The long link of a palletizing arm connects a shoulder joint to an elbow joint, 700 mm apart. Both axes run along x and must be parallel.

Datum: x = 0 is the arm's middle plane; z = 0 is the shoulder axis.

Requirements:
- Shoulder: torque sensor with rim Ø133.84 and its face at x = −191.5; eight M8 threads on Ø120 face −x. Its gear, Ø148, comes in from x = −110.
- Elbow: sensor with rim Ø107.84 and its face at x = −180; eight M6 threads on Ø96 face −x. Its drive, Ø124, comes in from x = −104.
- On both sensors the threads begin 22.5° from the z direction, and a Ø4 dowel stands 5 mm out of the face: at y = −58.8, z = 11.7 at the shoulder, and at y = 47.1, z = 690.6 at the elbow.
- Caps of Ø158 at the shoulder and Ø130 at the elbow close the far sides, each with four M4 screws, on Ø140 and Ø112.
- An M4 screw earths the link, and grooves in the rims toward the drives mark each joint's zero.
- The forearm swings past and reaches x = −70.
- A 10 mm harness runs from joint to joint inside and must be replaceable.
- Emergency stop: 590 N·m about the shoulder axis, including 300 N acting at x = +162.
- Indoors, dry; 1,000 a year.

The load hangs far to one side, so the link is twisted as well as bent. A closed round tube resists both and hides the harness. With a hub at each end it is a natural cored casting: A356, cast in sand.

The tube's centre lies at x = −197, which keeps it clear of the forearm. The 300 N then acts 359 mm to the side and twists it with 108 N·m. The tube tapers from Ø117 to Ø93 with a 4.5 mm wall. At the foot, 590 N·m over a section modulus of 43,100 mm³ gives 14 MPa.

Each hub has a bored skirt, Ø151 and Ø127, that clears its drive, then a pilot and a flange for the sensor, 12 mm thick under the screw heads at the shoulder and 10 mm at the elbow. The far side of each hub is open under a cap, so a key reaches the sensor screws and a hand reaches the harness. Both sensor seats are milled in one clamping, which makes the axes parallel.

The model, in FreeCAD:

```python
"""Upper arm."""

import math
import FreeCAD as App
import Part
from FreeCAD import Vector

PITCH = {4: 0.7}
CLEAR = {6: 6.6, 8: 9}
COUNTERBORE = {6: 11, 8: 15}
DOWEL_SLIP = 4.02
LEAD_IN = 0.5
UPPER_ARM_L = 700


def place(x, y, z, turn=0):
    """A frame at a point, turned about y."""
    return App.Placement(Vector(x, y, z), App.Rotation(Vector(0, 1, 0), turn))


def spin(angle):
    return App.Placement(Vector(), App.Rotation(Vector(0, 0, 1), angle))


LEFT = place(0, 0, 0, -90)
FLIP = App.Placement(Vector(), App.Rotation(Vector(1, 0, 0), 180))


class Bolts:
    def __init__(self, circle, count, m, first):  # screw circle, number, thread, angle of the first
        self.circle, self.count, self.m, self.first = circle, count, m, first


class Drive:
    def __init__(self, gear_l, collar, mount, adapter_t, sensor_d, ring_t, link, link_t, link_bore, skirt_d):
        self.gear_l = gear_l
        self.collar = collar  # how far the unit keeps the diameter of its flange
        self.mount = mount
        self.adapter_t = adapter_t
        self.sensor_d = sensor_d
        self.ring_t = ring_t
        self.link = link
        self.link_t = link_t
        self.link_bore = link_bore
        self.skirt_d = skirt_d


LARGE = Drive(gear_l=64, collar=58, mount=Bolts(136, 12, 6, 15), adapter_t=9.5, sensor_d=134, ring_t=18,
              link=Bolts(120, 8, 8, 22.5), link_t=12, link_bore=96, skirt_d=151)
MEDIUM = Drive(gear_l=54, collar=14, mount=Bolts(113, 12, 5, 15), adapter_t=8, sensor_d=108, ring_t=15,
               link=Bolts(96, 8, 6, 22.5), link_t=10, link_bore=76, skirt_d=127)

PLATE_T = 10
SPOT_DEPTH = 1.5
PILOT_DEPTH = 3


class Axle:
    """One joint. Distances run along its axis, from where the two axes of its housing meet."""
    def __init__(self, drive, out, face, plate, seam, clock):
        self.drive = drive
        self.out = out  # the axis in the link
        self.seam = seam  # where the link begins
        self.clock = clock  # how the sensor is turned in the link: its y points the way that the harness goes on
        self.zero = face + plate + drive.adapter_t
        self.ring = self.zero + drive.gear_l + drive.ring_t  # the sensor's face, on which the link sits
        self.back = self.ring + drive.link_t + SPOT_DEPTH


J2 = Axle(LARGE, LEFT, 100, 0, 110.5, -90)
J3 = Axle(MEDIUM, place(0, 0, UPPER_ARM_L) * LEFT, 93, PLATE_T, 104, 90)
LINK_EARTH = {J2: 180}  # where the arm is earthed, between two of its screws
WALL, ARM_WALL, CAST_R, STOCK, OVERRUN, PRINT_L = 5, 4.5, 3, 2, 8, 35
SHOULDER_BARREL_R = 80
U_LOBE_R = 68
ARM_X, ARM_FOOT, ARM_HEAD, ARM_BLEND = -197, (58.5, 30), (46.5, 675), 12  # radius and height of the tube's ends
MARK_DEPTH, MARK_L, MARK_CUTTER, U_HUB_R = 0.7, 6, 2.5, 67
# home marks: the angle of a groove in a rim, and the radius of its floor
LINK_MARKS = {J2: ((90, SHOULDER_BARREL_R - MARK_DEPTH), (-90, SHOULDER_BARREL_R - MARK_DEPTH)),
              J3: ((90, U_HUB_R - MARK_DEPTH),)}
LUG_R = 6
LUG_H = 17
EARTH_SPOT_D = 13


class Cap:
    def __init__(self, x, z, turn, r, screws, first, inset):
        self.at = place(x, 0, z, turn)
        self.lean = turn + 90  # from the axis of the hub
        self.r, self.screws, self.first, self.inset = r, screws, first, inset


L_CAP = Cap(-251, -2, -105, 79, 4, 45, 9)
U_CAP = Cap(-243, UPPER_ARM_L + 3, -75, 65, 4, 45, 9)


def polar(r, angle):
    return r * math.cos(math.radians(angle)), r * math.sin(math.radians(angle))


def ring(bolts):
    return [polar(bolts.circle / 2, bolts.first + 360 * k / bolts.count) for k in range(bolts.count)]


def placed(shape, at):
    return shape.transformed(at.toMatrix())


def cylinder(r, z0, z1):
    return Part.makeCylinder(r, z1 - z0, Vector(0, 0, z0))


def pilot_drill(kind, d, depth):
    """The drill that goes ahead of a tap or reamer, and the depth of its full diameter."""
    if kind == "tap":
        return round(d - PITCH[d] + 0.01, 1), depth + 2 * PITCH[d]
    return (round(d - 0.2, 1), depth + 1) if kind == "ream" else (d, depth)


def hole_shapes(at, kind, spots, top, d, depth):
    """Drill, tap, ream or flat (counterbore)."""
    pilot_d, pilot_depth = pilot_drill(kind, d, depth)
    tool = cylinder(d / 2, -depth, 0)
    if pilot_depth > depth:
        tool = tool.fuse(cylinder(pilot_d / 2, -pilot_depth, -depth))
    if kind != "flat":
        point = pilot_d / 2 * math.tan(math.radians(20))
        tool = tool.fuse(Part.makeCone(0, pilot_d / 2, point, Vector(0, 0, -pilot_depth - point)))
    return [placed(tool, at * place(x, y, top)) for x, y in spots]


def slot(at, r, z0, z1, length):
    """A round-nosed block that runs outward from a screw along the x of "at"."""
    nose = Part.Arc(Vector(0, r, z0), Vector(-r, 0, z0), Vector(0, -r, z0)).toShape()
    sides = Part.makePolygon([Vector(0, -r, z0), Vector(length, -r, z0), Vector(length, r, z0), Vector(0, r, z0)])
    block = Part.Face(Part.Wire([nose] + sides.Edges)).extrude(Vector(0, 0, z1 - z0))
    return placed(block, at)


def groove(angle, r, at, top):
    return slot(at * spin(angle) * place(r + MARK_CUTTER / 2, 0, 0), MARK_CUTTER / 2, top - MARK_L, top + 1, 6)


def blended(a, b, low, high, radius):
    """Joins two shapes and rounds the seam between them, which lies between two heights."""
    both = a.fuse(b)
    return both.makeFillet(radius, [e for e in both.Edges if low < e.CenterOfMass.z < high])


def through_circles(circles):
    wires = [Part.Wire(placed(Part.makeCircle(r), at)) for at, r in circles]
    return Part.makeLoft(wires, True, False, False, 8)


def beyond(at, z, reach):
    return placed(cylinder(reach + 4, z, z + OVERRUN + 2), at)


def cap_screws(cap):
    return [spin(cap.first + 360 * k / cap.screws) * place(cap.r - cap.inset, 0, 0) for k in range(cap.screws)]


def lugs(cap):
    return [slot(cap.at * at, LUG_R, -LUG_H, 2 * OVERRUN, cap.inset + 8) for at in cap_screws(cap)]


def hub(j, r, cap, wall=0):
    """A link's hub: a barrel from its seam, whose last sections lean over to the cap."""
    end = j.out.inverse() * cap.at
    length = end.Base.z - j.seam
    away = spin(180 if cap.lean < 0 else 0)
    rows = [(place(0, 0, j.seam - OVERRUN), r)]
    rows += [(place(0, 0, j.seam + length * k, cap.lean * tilt), r) for k, tilt in ((0.2, 0), (0.4, 0), (0.6, 0.2), (0.8, 0.6))]
    rows += [(end, cap.r), (end * place(end.Base.x / 3, 0, OVERRUN + (1 if wall else 0)), cap.r - 1)]
    return through_circles([(j.out * at * away, radius - wall) for at, radius in rows])


def cored(j, r, cap):
    """The room between a link's flange and its cap, with its edge rounded."""
    core = hub(j, r, cap, WALL).cut(placed(cylinder(250, j.back - 200, j.back), j.out))
    core = core.makeFillet(CAST_R, [e for e in core.Edges if abs(e.CenterOfMass.x + j.back) < 0.05])
    return core.cut(lugs(cap))


def drive_pocket(j):
    """The room in a link that takes a gear unit and its sensor, with the cable way through the link's flange."""
    r, way, floor = j.drive.skirt_d / 2 - STOCK, j.drive.link_bore / 2, j.ring - PILOT_DEPTH
    pocket = cylinder(r, j.seam - PRINT_L, floor)
    pocket = pocket.makeFillet(1.5, [e for e in pocket.Edges if abs(e.CenterOfMass.z - floor) < 1e-3])
    return placed(pocket.fuse(cylinder(way, j.seam, j.back + 1)), j.out)


def link_bores(j):
    """Toward the drive: skirt, pilot and home marks."""
    d, at = j.drive, j.out * FLIP
    r, start = d.skirt_d / 2, -j.seam
    skirt = cylinder(r, -(j.zero + d.collar + d.mount.m + 6), start - LEAD_IN)
    skirt = skirt.fuse(Part.makeCone(r, r + LEAD_IN + 0.1, LEAD_IN + 0.1, Vector(0, 0, start - LEAD_IN)))
    pilot = cylinder(d.sensor_d / 2, -j.ring, PILOT_DEPTH - j.ring + 0.1)
    return [placed(skirt, at), placed(pilot, at)] + [groove(angle, floor, at, start) for angle, floor in LINK_MARKS[j]]


def link_holes(j):
    """Toward the drive: the holes. From the cap: the seats of the screw heads."""
    link, through, at = j.drive.link, j.back - j.ring, j.out * FLIP
    head_d = COUNTERBORE[link.m]
    holes = hole_shapes(at, "drill", ring(link), -j.ring, CLEAR[link.m], through + 1)
    holes += hole_shapes(at, "ream", [polar(link.circle / 2, -11.25 - j.clock)], -j.ring, DOWEL_SLIP, through + 1)
    holes += hole_shapes(j.out, "flat", ring(link), j.back + 2, head_d, SPOT_DEPTH + 2)
    if j in LINK_EARTH:
        holes += hole_shapes(at, "tap", [polar(link.circle / 2, -LINK_EARTH[j])], -j.ring, 4, through + 2 * PITCH[4] + 0.5)
        holes += hole_shapes(j.out, "flat", [polar(link.circle / 2, LINK_EARTH[j])], j.back + 2, max(head_d, EARTH_SPOT_D), SPOT_DEPTH + 2)
    return holes


def cap_holes(cap):
    return hole_shapes(cap.at, "tap", [(at.Base.x, at.Base.y) for at in cap_screws(cap)], 0, 4, 10)


tube, bore = [Part.makeCone(ARM_FOOT[0] - w, ARM_HEAD[0] - w, ARM_HEAD[1] - ARM_FOOT[1], Vector(ARM_X, 0, ARM_FOOT[1]))
              for w in (0, ARM_WALL)]
hubs = ((J2, SHOULDER_BARREL_R, L_CAP), (J3, U_LOBE_R, U_CAP))

skin = blended(tube, hub(*hubs[0]), 30, 100, ARM_BLEND)
skin = blended(skin, hub(*hubs[1]), 615, 665, ARM_BLEND)

room = bore
for j, r, cap in hubs:
    room = room.cut(placed(cylinder(r - 1, j.seam, j.back + 1), j.out))
    room = room.fuse(cored(j, r, cap))
    room = room.fuse(drive_pocket(j))

# the machined faces, then the bores, then the holes
faces = [beyond(J2.out * FLIP, -J2.seam, 84), beyond(J3.out * FLIP, -J3.seam, 72)]
faces += [beyond(cap.at, 0, cap.r + 4) for cap in (L_CAP, U_CAP)]
bores = link_bores(J2) + link_bores(J3)
holes = link_holes(J2) + link_holes(J3) + cap_holes(L_CAP) + cap_holes(U_CAP)

part = skin.cut(room)
for tools in (faces, bores, holes):
    part = part.cut(tools)

result = part.removeSplitter()
Part.show(result)
```
